This part holds the target foil and magnet of a small sputter coater at high voltage in vacuum, 200 a year. From the foil's seat backward, it takes a 51 mm foil, 0.1 to 0.5 mm thick, clamped by a ring with an M53 × 0.75 internal thread and, in the face that bears on the foil, a groove 0.5 mm deep, from 49.2 to 52.2 mm across; a ring magnet 30 mm across and 5 mm thick close behind the foil; a steel yoke 29.6 mm across and 2.5 mm thick that screws on an M5 stud; and, at 9.5 mm, the stud's hexagon, against which the yoke clamps this part. Two 5 mm ceramic pins, 11.5 mm either side of the axis, come in from the back to stand on the yoke and must hold the part against 3 N m as the user tightens the ring, and the foil must neither slip while the ring goes on nor bulge as the chamber is pumped.

The magnet's field must pass out through the foil, so the cup round it can't be magnetic steel. I turn it from 304 stainless, with foil seat, pocket and thread cut in one chucking so that they run true.

The pocket is 30.2 mm across and 7.6 mm deep: magnet, yoke and 0.1 mm, which keeps the magnet just off the foil. The web left behind it is 1.9 mm thick, and yoke and hexagon clamp it between them.

A rim 0.5 mm high and 51.15 mm inside keeps the foil centred while the ring is screwed on. It stands in the ring's groove, 0.1 mm clear of its floor with the thinnest foil, so the ring bears on the foil alone. Air shut in the pocket would bulge the foil, so two 1.5 mm holes vent it to the back.

The pins pass through 5.2 mm holes in the web. Ring torque puts 3 N m / 23 mm = 130 N on each, or 14 MPa where it bears on the web. Behind the thread the body narrows to 44 mm.

The part in CadQuery (millimetres):

```python
"""Cathode body. Cup round the magnet; the target lies on z = 0."""

import cadquery as cq

CLEAR = {3: 3.4, 4: 4.5, 5: 5.2}
SIDES = (-1, 1)
RING_THREAD = 53
CATHODE_H, CATHODE_NOSE, CATHODE_RIM, CATHODE_NECK = 9.5, 2.2, 7, 44
KEY_D = 5
KEYS = [(s * 11.5, 0) for s in SIDES]
TARGET_D = 51
NEST_D, NOSE_D, NEST_DEPTH = TARGET_D + 0.15, 52, 0.5  # the foil lies inside a low rim while its ring is screwed on
MAGNET_D = 30
MAGNET_T = 5
POLE_T = 2.5
POCKET_VENT = 1.5
POCKET_VENTS = [(0, s * (MAGNET_D - POCKET_VENT) / 2) for s in SIDES]
POCKET_DEPTH = MAGNET_T + POLE_T + 0.1


def half_section(*points):
    """The outline of a turned piece, as (radius, z) corners."""
    return cq.Workplane("XZ").polyline(points).close()


pocket, nest, nose, rim, bore = MAGNET_D / 2 + 0.1, NEST_D / 2, NOSE_D / 2, RING_THREAD / 2, CLEAR[5] / 2
body = half_section(
    (pocket, 0), (nest, 0), (nest, -NEST_DEPTH), (nose, -NEST_DEPTH), (nose, CATHODE_NOSE), (rim, CATHODE_NOSE + 0.5),
    (rim, CATHODE_RIM - 0.5), (rim - 0.5, CATHODE_RIM), (CATHODE_NECK / 2, CATHODE_RIM), (CATHODE_NECK / 2, CATHODE_H),
    (bore, CATHODE_H), (bore, POCKET_DEPTH), (pocket, POCKET_DEPTH),
).revolve(360, (0, 0, 0), (0, 1, 0))

body = body.copyWorkplane(cq.Workplane("XY", origin=(0, 0, CATHODE_H)))
# Air shut in the pocket would bulge the foil as the chamber is pumped
body = body.pushPoints(POCKET_VENTS).hole(POCKET_VENT)
# The ceramic pins stand in these holes on the pole piece, and take the target ring's torque to the lid
body = body.pushPoints(KEYS).hole(CLEAR[KEY_D])

result = body
```
